Please design the main tube of a sprayer's folding boom wing. It starts at an upright barrel, 22 mm across, whose axis is our datum, and carries three nozzles at 345, 875 and 1,405 mm. Their clamps are made for 20 mm round pipe and reach up to 12 mm past the nozzle's centre. A sloping stay supports the tube from above at 277 mm. The outer end is closed by a push-in plug. The liquid runs in separate hoses. Somebody will lean on the tip: allow 50 N downward. The wing should not visibly droop, and it is wet with crop chemicals all season. We need 400 a year.

The clamps settle the outside at 20 mm, which leaves the wall and the length.

Beyond the stay the tube is a free arm of about 1,160 mm. The 50 N at its tip bends it with 58 N m. With a 2 mm wall the section modulus is 464 mm³ and the stress 125 MPa, comfortably below the yield of 304 stainless, about 210 MPa. A 1.5 mm wall would give 155 MPa and less to weld to. Under its own weight the free arm sags only about 2 mm.

The tube ends 1,440 mm from the barrel's axis, 35 mm past the last nozzle, so its clamp has full support and the plug has room.

The inner end is notched with a 22 mm hole saw to fit round the barrel, which gives a close joint for TIG welding. The rest is a straight saw cut. Stainless steel needs no paint, so the clamps cannot scrape any off.

The part in CadQuery (millimetres):

```python
"""Wing tube, along z. The barrel's axis, our datum, runs parallel to x and crosses z at -4."""

import cadquery as cq

FOLD_X = 980
TIP_X = 2420
TUBE_D = 20
TUBE_WALL = 2
KNUCKLE_D = 22
WING_CUT = 4  # the tube is sawn this far from the barrel's axis, then notched
WING_LENGTH = TIP_X - FOLD_X - WING_CUT

cope = (
    cq.Workplane("YZ", origin=(0, 0, -WING_CUT))
    .circle(KNUCKLE_D / 2)
    .extrude(80, both=True)
)

result = (
    cq.Workplane("XY")
    .circle(TUBE_D / 2)
    .circle(TUBE_D / 2 - TUBE_WALL)
    .extrude(WING_LENGTH)
    .cut(cope)
)
```
